This part is half of a hand-carried first-aid case for cars. A second copy, turned half a turn about Y, closes it. Datum: middle of the foot, in the mating plane; X along the width, Y up, Z into the half.

- Hinge line: Y 3.4, Z 0. The halves open 180° or more, join without extra parts, and one may hang open, full.
- Two 36 mm wide latches, centred on X ±72, pull on axes at Y 211.2, Z 13. Their curls are 4.4 mm inside at mid-width, 4.7 mm at the edges; the bridge between them is 1.4 mm thick and arches 2 mm above them. Each pulls 25 N shut, 50 N snapping, and swings up and over, 219°, to open.
- Limits: 270 x 250 x 40 mm, 195 g.
- Room for 1.2 litres.
- One hand carries the full case, 1.3 kg.
- Contents push 50 N on the broad side's middle.
- -30 to 70 °C, sun, dust, splashes, 1 m drops.
- 400,000 a year.

The half must mate with its own copy, so every joint feature has its partner on the other side of X = 0. Four 3.8 mm pins at +X face four closed 4.1 mm eyes at -X. A lip on one half of the seam faces a rebate on the other. A barb and a catch lug stop the hinge sliding apart.

UV-stabilised impact polypropylene, injection moulded, suits the cold, the sun, the mass limit and 400,000 a year. The wall is 2 mm, with 1° of draft. Ribs 5.5 mm high, about 42 mm apart, make the broad panel about four times as stiff against the 50 N.

A 90 x 28 mm hand hole, 88 x 26 mm clear inside its rim, goes through the tapered top, so the hand lifts both halves. The latch bars thicken from 4 mm to about 4.6 mm, twice as much as the drafted curls widen, so the pull lands beside the notch walls. Behind each bar the notch floor slopes away at 40° to let the latch swing. Braces across the bottom corners spread the hinge load.

The part in build123d (millimetres):

```python
"""Shell."""

from math import cos, radians, sin, tan
from build123d import *

WIDTH, DEPTH = 234, 36
BOTTOM, TAPER, SHOULDER, TOP = 9, 179, 189, 217  # heights of the bottom wall, the two creases and the flat top
TOP_DEPTH = 13
FACET = 16  # width of a corner facet
WALL, INNER_R = 2, 1
DRAFT = 1  # the walls lean in
FINE_DRAFT = 0.5  # on lugs, ribs and the barb
SHUT_OFF = 4  # where the core's steel shuts on the cavity's
RIB, RIB_HEIGHT = 1, 5.5
UPRIGHT_RIBS, UPRIGHT_PITCH = 4, 42
CROSS_RIBS, CROSS_PITCH = 3, 41
BRACE, BRACE_LEG, BRACE_HEIGHT = 1.4, 25, 30  # across each bottom corner, so that the hinge's knuckles share their load
PANEL_CENTRE = (BOTTOM + TAPER) / 2
RIM_PROUD, RIM_DEPTH = 2, 4
INNER_PROUD = 1  # the rim goes on round the hand hole and across the latch notches
LIP, LIP_HEIGHT, LIP_TAPER = 1.2, 1.7, 4  # a lip on the +X half of the whole seam enters a rebate in the -X half
LIP_PLAY, REBATE_DEPTH = 0.4, 2
GROOVE = 1.2  # cores the rim out beside the lip
HAND_WIDTH, HAND_HEIGHT, HAND_R = 90, 28, 8  # hand hole
GRIP, GRIP_R = 15, 3  # height and edge radius of the grip above it
HAND_CENTRE = TOP - GRIP - HAND_HEIGHT / 2
NOSE_R = 3.4
SOLE, FLANK = 15.5, 45  # length of a lug's sole, and the angle of its flank
LUG, CATCH = 4, 2  # thickness of the lugs with pins or eyes, and of the catch lug
LUG_ROOT_R = 0.4
CATCH_SOLE = 6  # the catch lug is too short to meet the other shell's wall
KNUCKLES, KNUCKLE_PITCH, OUTER_LUG = 4, 14, 112  # at each end of the hinge, where the side walls take the open lid's load
PIN, PIN_LENGTH, PIN_CHAMFER, PIN_ROOT_R = 3.8, 4.5, 0.5, 0.4
RUN_PLAY, SIDE_PLAY, END_PLAY = 0.3, 0.3, 0.2  # in the eyes, beside them, and at the barbs
BARB_CATCH, BARB_LAND, BARB_RAMP = 0.8, 0.6, 30  # how far it reaches over the other shell's catch lug, and its lead-in
RIM_RELIEF, RIM_RELIEF_ANGLE = 0.3, 10  # keeps the rim clear of the other shell's lugs
HINGE_HEIGHT = NOSE_R
BORE = PIN + RUN_PLAY
LUG_PLACES = [OUTER_LUG - k * KNUCKLE_PITCH for k in range(KNUCKLES)]
EYE_PLACES = [LUG + SIDE_PLAY - x for x in LUG_PLACES]
CATCH_LUG = LUG_PLACES[-1] - KNUCKLE_PITCH  # the last of the row has no pin, and lies behind the other shell's barb
STATION, STATION_WIDTH = (OUTER_LUG + CATCH_LUG) / 2, OUTER_LUG - CATCH_LUG + LUG + WALL
IN_RIM, IN_WALL = BOTTOM - RIM_PROUD / 3, BOTTOM + WALL / 2  # where the lugs are rooted
BAR_HEIGHT, BAR_DEPTH = 211.2, 13
BAR, BAR_TAPER, BAR_ROOT_R = 4, 1, 0.6  # the bar thickens toward its roots, so that the latch bears beside them
LATCH_PITCH, LATCH_WIDTH, LATCH_PLAY = 144, 36, 1
NOTCH_WIDTH, NOTCH_DEPTH, NOTCH_R = LATCH_WIDTH + LATCH_PLAY, 13, 0.5
CHEEK = 3.2  # the notch's side walls carry the bar and the rebate
RAMP_ANGLE, RAMP_GAP = 40, 0.5  # the notch's floor falls away, so that the open latch lands on its tab
RELIEF, LAND = 0.2, 0.5  # a blade of the core forms the bar's underside: its cut into the cheeks, and its steel beside the bar's roots
LATCH_PLACES = (-LATCH_PITCH / 2, LATCH_PITCH / 2)
NOTCH_FLOOR = TOP - NOTCH_DEPTH
BAR_END = BAR + LATCH_WIDTH * tan(radians(BAR_TAPER))  # diameter under the latch's edges
STRIP, CROWN = 1.4, 2  # thickness of the latch's bridge, and how far it arches above the curls; the ramp clears it
CURL_BORE = 4.4
CURL_R = CURL_BORE / 2 + STRIP
SLOPE = Plane((0, TOP, TOP_DEPTH), x_dir=(1, 0, 0), z_dir=(0, DEPTH - TOP_DEPTH, TOP - TAPER))


def lean(height, angle=DRAFT):
    return height * tan(radians(angle))


def drafted(plan, height, angle=DRAFT):
    """Prisms on the XY plane that narrow away from it; with a negative angle they widen."""
    prisms = []
    for face in plan.faces():
        with BuildPart() as prism:
            extrude(face, amount=height, dir=(0, 0, 1))
            draft(prism.faces().filter_by(Plane.XY, reverse=True), Plane.XY, angle if height > 0 else -angle)
        prisms.append(prism.part)
    return prisms


def outline(grow=0):
    """The wall's outer line on the mating plane, grown all round."""
    half = WIDTH / 2
    with BuildSketch() as plan:
        Polygon((-half, BOTTOM), (half, BOTTOM), (half, SHOULDER), (half - FACET, TOP),
                (FACET - half, TOP), (-half, SHOULDER), align=None)
        if grow:
            offset(amount=grow, kind=Kind.INTERSECTION)
    return plan.sketch


def hand_hole(grow=0):
    """The hand hole on the mating plane, grown all round."""
    with BuildSketch() as plan:
        with Locations((0, HAND_CENTRE)):
            RectangleRounded(HAND_WIDTH + 2 * grow, HAND_HEIGHT + 2 * grow, HAND_R + grow)
    return plan.sketch


def latch_seats(wall=0):
    """The room of the two latches: the notches, with a floor that falls away in a ramp behind the bar; with a wall, their far side."""
    floor, reach = NOTCH_FLOOR - wall, CURL_R + CROWN + RAMP_GAP + wall
    knee = BAR_DEPTH + ((BAR_HEIGHT - floor) * cos(radians(RAMP_ANGLE)) - reach) / sin(radians(RAMP_ANGLE))
    foot = floor - lean(knee) - lean(DEPTH - knee, RAMP_ANGLE)
    with BuildSketch() as plan:
        with Locations([(x, TOP) for x in LATCH_PLACES]):
            Rectangle(NOTCH_WIDTH + (2 * CHEEK if wall else 0), 2 * (TOP - TAPER))
    with BuildPart() as seats:
        with BuildSketch(Plane.YZ):
            Polygon((floor, 0), (TOP + NOTCH_DEPTH, 0), (TOP + NOTCH_DEPTH, DEPTH), (foot, DEPTH), (floor - lean(knee), knee), align=None)
        extrude(amount=WIDTH / 2, both=True)
        add(Part() + drafted(plan.sketch, DEPTH, -DRAFT), mode=Mode.INTERSECT)
        fillet(seats.edges().filter_by(lambda e: e.center().Y < floor + WALL and 0.1 < e.center().Z < DEPTH - 0.1), NOTCH_R + wall)
    return seats.part


def tray(inset=0):
    """The solid tray with its notches and hand hole; inset by the wall, it is the room inside."""
    with BuildPart() as body:
        add(drafted(outline(-inset), DEPTH - inset))
        split(bisect_by=SLOPE.offset(-inset), keep=Keep.BOTTOM)
        add(latch_seats(inset), mode=Mode.SUBTRACT)
        if inset:
            fillet(body.edges().filter_by(lambda e: e.center().Z > INNER_R), INNER_R)
        add(drafted(hand_hole(inset), DEPTH, -DRAFT), mode=Mode.SUBTRACT)
        fillet(body.edges(Select.NEW).filter_by(lambda e: e.bounding_box().min.Z > TOP_DEPTH), GRIP_R - inset)
    return body.part


def ribs():
    """The grid that stiffens the broad panel, from wall to wall, and the braces in the bottom corners."""
    with BuildSketch() as plan:
        with Locations((0, BOTTOM)), GridLocations(UPRIGHT_PITCH, 0, UPRIGHT_RIBS, 1):
            Rectangle(RIB, TOP - BOTTOM, align=(Align.CENTER, Align.MIN))
        with Locations((0, PANEL_CENTRE)), GridLocations(0, CROSS_PITCH, 1, CROSS_RIBS):
            Rectangle(WIDTH, RIB)
    with BuildSketch() as braces:
        with Locations(((WIDTH - BRACE_LEG) / 2, BOTTOM + BRACE_LEG / 2)):
            Rectangle(2 * BRACE_LEG, BRACE, rotation=45)
        mirror(about=Plane.YZ)
    with BuildPart() as grid:
        with Locations((0, 0, DEPTH - WALL)):
            add(drafted(plan.sketch, -RIB_HEIGHT, FINE_DRAFT))
            add(drafted(braces.sketch, -BRACE_HEIGHT, FINE_DRAFT))
    return grid.part


def seam(grow):
    """The outline of the room on the mating plane, grown into all of its walls."""
    with BuildSketch() as plan:
        add(outline(grow - WALL))
        add(hand_hole(WALL - grow), mode=Mode.SUBTRACT)
        with Locations([(x, NOTCH_FLOOR - WALL + grow) for x in LATCH_PLACES]):
            RectangleRounded(NOTCH_WIDTH + 2 * (CHEEK - grow), 2 * NOTCH_DEPTH, CHEEK - grow, align=(Align.CENTER, Align.MIN), mode=Mode.SUBTRACT)
    return plan.sketch


def nose():
    """The half round that stands over the mating plane, in Y and Z."""
    with BuildSketch() as half:
        with Locations((HINGE_HEIGHT, 0)):
            Circle(NOSE_R)
        split(bisect_by=Plane.XZ, keep=Keep.TOP)
    return half.sketch


def lug(thickness, sole):
    """A hinge lug under the bottom wall, with draft both ways from the mating plane."""
    heel, step = lean(sole, FINE_DRAFT), (REBATE_DEPTH + RIM_DEPTH) / 2
    root, tip = thickness / 2, thickness / 2 - lean(DEPTH, FINE_DRAFT)
    with BuildPart() as plate:
        with BuildSketch(Plane.YZ):
            Polygon((0, 0), (IN_RIM, 0), (IN_RIM, step), (IN_WALL, step),
                    (IN_WALL, sole + lean(IN_WALL, FLANK)), (heel, sole + lean(heel, FLANK)), align=None)
            add(nose())
        extrude(amount=thickness, both=True)
        with BuildSketch(Plane.XZ):
            Polygon((root, 0), (tip, DEPTH), (-tip, DEPTH), (-root, 0), (-tip, -DEPTH), (tip, -DEPTH), align=None)
        extrude(amount=2 * BOTTOM, both=True, mode=Mode.INTERSECT)
    return plate.part


def hinge_pin():
    """A pin that points toward -X from the middle of its lug, with a rounded root and a lead-in."""
    face, tip = lean(PIN, FINE_DRAFT) - LUG / 2, -LUG / 2 - PIN_LENGTH
    foot = PIN / 2 + 2 * PIN_ROOT_R
    with BuildPart() as pin:
        with BuildSketch() as side:
            Polygon((0, 0), (0, foot), (face, foot), (face, PIN / 2), (tip, PIN / 2), (tip, 0), align=None)
            fillet(side.vertices().sort_by_distance((face, PIN / 2))[0], PIN_ROOT_R)
            chamfer(side.vertices().sort_by_distance((tip, PIN / 2))[0], PIN_CHAMFER)
        revolve(axis=Axis.X)
    return pin.part


def barb():
    """Plan of the barb on the rim: the other shell's catch lug rides up its ramp, and drops behind its square end."""
    end, crest = -CATCH_LUG - CATCH / 2 - END_PLAY, HINGE_HEIGHT + NOSE_R - BARB_CATCH
    toe = end - BARB_LAND - (IN_RIM - crest) / tan(radians(BARB_RAMP))
    with BuildSketch() as plan:
        Polygon((end, crest), (end, IN_RIM), (toe, IN_RIM), (end - BARB_LAND, crest), align=None)
    return plan.sketch


def latch_bar():
    """A bar along X, waisted, with rounded roots that run into the cheeks."""
    cheek = NOTCH_WIDTH / 2 + lean(BAR_DEPTH - BAR)
    root = BAR / 2 + lean(cheek, BAR_TAPER)
    with BuildPart() as bar:
        with BuildSketch() as side:
            Polygon((0, 0), (cheek + CHEEK / 2, 0), (cheek + CHEEK / 2, root + BAR_ROOT_R), (cheek, root + BAR_ROOT_R),
                    (cheek, root), (0, BAR / 2), align=None)
            fillet(side.vertices().sort_by_distance((cheek, root))[0], BAR_ROOT_R)
            mirror(about=Plane.YZ)
        revolve(axis=Axis.X)
    return bar.part


def blade():
    """The room of a blade of the core, from the mating plane up to the middle of a latch bar."""
    length = NOTCH_WIDTH + 2 * (lean(BAR_DEPTH) + RELIEF)
    crest = Plane.XY.offset(BAR_DEPTH)
    with BuildPart() as part:
        Box(length, BAR_END + 2 * (BAR_ROOT_R + LAND), BAR_DEPTH, align=(Align.CENTER, Align.CENTER, Align.MIN))
        draft(part.faces().filter_by(Axis.Y), crest, SHUT_OFF)
        draft(part.faces().filter_by(Axis.X), crest, DRAFT)
    return part.part


with BuildSketch() as lug_ways:
    with Locations((0, BOTTOM - RIM_PROUD + RIM_RELIEF)), GridLocations(2 * STATION, 0, 2, 1):
        Rectangle(STATION_WIDTH, RIM_PROUD, align=(Align.CENTER, Align.MAX))
with BuildSketch() as inner_rim:
    add(hand_hole(WALL / 2))
    add(hand_hole(-INNER_PROUD), mode=Mode.SUBTRACT)
    with Locations([(x, NOTCH_FLOOR) for x in LATCH_PLACES]):
        Rectangle(NOTCH_WIDTH + CHEEK, 2 * INNER_PROUD)
with BuildSketch() as lip:
    add(seam(LIP))
    add(seam(0), mode=Mode.SUBTRACT)
    split(bisect_by=Plane.YZ.offset(LIP_PLAY), keep=Keep.TOP)
with BuildSketch() as groove:
    add(outline(LIP + GROOVE - WALL))
    add(outline(LIP - WALL), mode=Mode.SUBTRACT)
    with Locations([(x, TOP) for x in LATCH_PLACES]):
        Rectangle(NOTCH_WIDTH + 2 * CHEEK, NOTCH_DEPTH, mode=Mode.SUBTRACT)
    with Locations((STATION - STATION_WIDTH / 2, BOTTOM)):  # the rim stays solid behind the lugs
        Rectangle(WIDTH / 2, BOTTOM, align=(Align.MIN, Align.CENTER), mode=Mode.SUBTRACT)
    split(bisect_by=Plane.YZ.offset(WALL), keep=Keep.TOP)
with BuildSketch() as rebate:
    add(seam(LIP + LIP_PLAY))
    split(bisect_by=Plane.YZ, keep=Keep.BOTTOM)

with BuildPart() as shell:
    # Rim and tray
    add(drafted(outline(RIM_PROUD), RIM_DEPTH))
    add(drafted(outline(-WALL / 2), RIM_DEPTH), mode=Mode.SUBTRACT)
    add(latch_seats(), mode=Mode.SUBTRACT)
    add(drafted(lug_ways.sketch, RIM_DEPTH, -RIM_RELIEF_ANGLE), mode=Mode.SUBTRACT)
    add(drafted(inner_rim.sketch, RIM_DEPTH))
    add(tray())
    add(tray(WALL) - ribs(), mode=Mode.SUBTRACT)

    # Lip and coring groove on one half of the seam, rebate in the other
    add(drafted(lip.sketch, -LIP_HEIGHT, LIP_TAPER))
    add(drafted(groove.sketch, REBATE_DEPTH), mode=Mode.SUBTRACT)
    add(drafted(rebate.sketch, REBATE_DEPTH), mode=Mode.SUBTRACT)

    # Latch bars
    with Locations([(x, BAR_HEIGHT) for x in LATCH_PLACES]):
        add(blade(), mode=Mode.SUBTRACT)
    with Locations([(x, BAR_HEIGHT, BAR_DEPTH) for x in LATCH_PLACES]):
        add(latch_bar())

    # Hinge lugs, rounded into the rim
    with Locations([(x, 0) for x in LUG_PLACES + EYE_PLACES]):
        add(lug(LUG, SOLE))
    fillet(shell.edges(Select.NEW).filter_by(lambda e: e.center().Y < IN_RIM and abs(e.center().Z - RIM_DEPTH / 2) < 0.1), LUG_ROOT_R)
    with Locations((CATCH_LUG, 0)):
        add(lug(CATCH, CATCH_SOLE))

    # Pins, eyes for the other shell's pins, and the barb that keeps them in
    with Locations([(x, HINGE_HEIGHT) for x in LUG_PLACES]):
        add(hinge_pin())
    with Locations([(x, HINGE_HEIGHT) for x in EYE_PLACES]):
        Cylinder(BORE / 2, 2 * LUG, rotation=(0, 90, 0), mode=Mode.SUBTRACT)
    add(drafted(barb(), RIM_DEPTH, FINE_DRAFT))

result = shell.part
```
